Design the small housing through which a 6 mm signal cable enters a motor's encoder cover. It will be filled with resin from below, and a tug on the cable must not reach the wires.

Datum: the cover's flat, midway between two M2 screws at y ±11; x rearward, z up. The screws' 4 mm heads bear on brass sleeves, 3.2 across and 4.8 long, which stand on the metal.

A rubber gasket, 1 thick, lies underneath, open over 14 × 5.4 at x −1. Only a bead on its underside, 0.35 high round the opening, is squeezed. The gasket also carries a bush round the cable, of 4.2 radius with sides leaning out 2° to the base, which wants 0.3 of squeeze. The cable leaves at (−7.9, 9.1), 4.8 up, at 45° between forward and +y, to miss another hood in front. Its jacket reaches 7 inside, with a clamp ring behind the bush.

Room: 12 forward, 4 back, 34 wide, 15 high. Frame 95 °C. The mould may have no slides. 10,000 a year.

Heat, a live circuit and thin walls suit flame-retardant PBT with 30 % glass, injection-moulded.

Without slides, the cable's opening cannot be a round hole in the side. It is an arch, open to the base, which the mould's lower half forms; the rubber foot of the bush fills it. Its radius is 3.9 against the bush's 4.2, which gives the 0.3 of squeeze. The arch runs 7 in, as far as the jacket.

Both front corners are cut at 45°, so the cable leaves square to a flat face. The hood is 28 wide, reaches 11 forward and 3.6 back, and stands 10.5 high with its gasket. With 1.5 walls that leaves 1.2 above the jacket for resin to flow round it and lock the clamp ring.

Notches 4.4 wide let the screw heads down to seats at 4.8, level with the sleeves. These press into holes of 3.16 and take the clamping force, so the plastic cannot creep and slacken the seal.

The arch sets the width of the notches, for it cuts into the side of the +y one. With their round inner ends centred on the screws, they leave 0.83 of wall beside the arch at the height of the seat, and 0.2 round the screw heads. Notches 5 wide, set 0.3 forward of the screws to spare the back wall and 0.2 outward, would leave 0.46 beside the arch, too little to count on in glass-filled PBT.

CAD program (build123d, mm):

```python
"""Feedback hood."""

import math
from build123d import *

HOOD_W = 28
HOOD_BACK = 3.6
HOOD_WALL = 1.5
HOOD_SEAT = 4.8
HOOD_SCREW_Y = 11
HOOD_NOTCH = 4.4  # leaves 0.2 round the screw heads, and 0.83 of wall beside the arch
HOOD_BACK_R = 3
HOOD_EDGE_R = 0.8
SLEEVE_OD = 3.2
SLEEVE_PRESS = 0.04
SEAL_T = 1
BUSH_WALL = 1.2
BUSH_SQUEEZE = 0.3
BUSH_OUT = 2
JACKET_IN = 7
FEEDBACK_HOOD = dict(at=102.5, front=-11, nose=12, high=10.5, top=24.5, lead=6, lead_h=4.8, exit=(-7.9, 9.1), heading=135, slot=(-1, 5.4, 14))
UP = (Align.CENTER, Align.CENTER, Align.MIN)


def lean(height, degrees):
    return height * math.tan(math.radians(degrees))


def polar(radius, degrees):
    return radius * math.cos(math.radians(degrees)), radius * math.sin(math.radians(degrees))


def hood_plan(hood, inset=0.0):
    half, nose, front = HOOD_W / 2, hood["nose"] / 2, hood["front"]
    side = [(HOOD_BACK, half), (front + half - nose, half)] + ([(front, nose)] if nose < half else [])
    with BuildSketch() as plan:
        Polygon(*side, *[(x, -y) for x, y in side[::-1]], align=None)
        if inset:
            offset(amount=-inset, kind=Kind.INTERSECTION)
    return plan.sketch


def hood_form(hood, wall=0.0):
    """The outside of a hood without its notches, or with a wall the room in it."""
    low, high, half, top = SEAL_T, hood["high"] - wall, HOOD_W / 2 - wall, hood["top"] / 2 - wall
    with BuildPart() as form:
        extrude(Pos(0, 0, low) * hood_plan(hood, wall), amount=high - low, taper=1)
        with BuildSketch(Plane.YZ):  # the sides lean in above the screw seats
            foot = half + (half - top) * HOOD_SEAT / (high - HOOD_SEAT)
            Polygon((-foot, 0), (foot, 0), (top, high), (-top, high), align=None)
        extrude(amount=HOOD_W, both=True, mode=Mode.INTERSECT)
        fillet(form.faces().sort_by(Axis.Z)[-1].edges().sort_by(Axis.X)[-1], HOOD_BACK_R - wall)
        if not wall:
            fillet([e for e in form.edges() if e.center().Z > HOOD_SEAT + 1 and e.center().X < -1.5 or abs(e.center().Z - (low + HOOD_SEAT) / 2) < 1 and e.center().X < hood["front"] + 9 and e.length < HOOD_SEAT], HOOD_EDGE_R)
    return form.part


def notch_plan(wide):
    with BuildSketch() as plan:
        with Locations(*[(0, side * (HOOD_SCREW_Y + 5)) for side in (-1, 1)]):  # the inner ends are centred on the screws
            SlotCenterToCenter(10, wide, rotation=90)
    return plan.sketch


def bush_plane(hood):
    """Where the lead leaves the hood; z points along the lead, y up."""
    way = polar(1, hood["heading"])
    return Plane((*hood["exit"], hood["lead_h"]), x_dir=(-way[1], way[0], 0), z_dir=(*way, 0))


def arch(hood, r, depth):
    """The section of a bush with its foot, so deep inside the hood."""
    with BuildSketch(bush_plane(hood).offset(-depth)) as section:
        Circle(r)
        Polygon((-r, 0), (-r - lean(hood["lead_h"], 2), -hood["lead_h"]), (r + lean(hood["lead_h"], 2), -hood["lead_h"]), (r, 0), align=None)
    return section.sketch


def hood_skin(hood):
    with BuildPart() as skin:
        add(hood_form(hood))
        extrude(Pos(0, 0, HOOD_SEAT) * notch_plan(HOOD_NOTCH), amount=hood["high"], taper=-0.6, mode=Mode.SUBTRACT)
    return skin.part


def hood_room(hood):
    with BuildPart() as room:
        add(hood_form(hood, HOOD_WALL))
        extrude(notch_plan(HOOD_NOTCH + 2 * HOOD_WALL - 0.6), amount=hood["high"], taper=-1, mode=Mode.SUBTRACT)
    return room.part


hood = FEEDBACK_HOOD

with BuildPart() as part:
    add(hood_skin(hood))
    add(hood_room(hood), mode=Mode.SUBTRACT)
    extrude(arch(hood, hood["lead"] / 2 + BUSH_WALL - BUSH_SQUEEZE, JACKET_IN), amount=JACKET_IN + BUSH_OUT, mode=Mode.SUBTRACT)
    with Locations((0, HOOD_SCREW_Y), (0, -HOOD_SCREW_Y)):
        Cylinder((SLEEVE_OD - SLEEVE_PRESS) / 2, HOOD_SEAT, align=UP, mode=Mode.SUBTRACT)

result = part.part
```
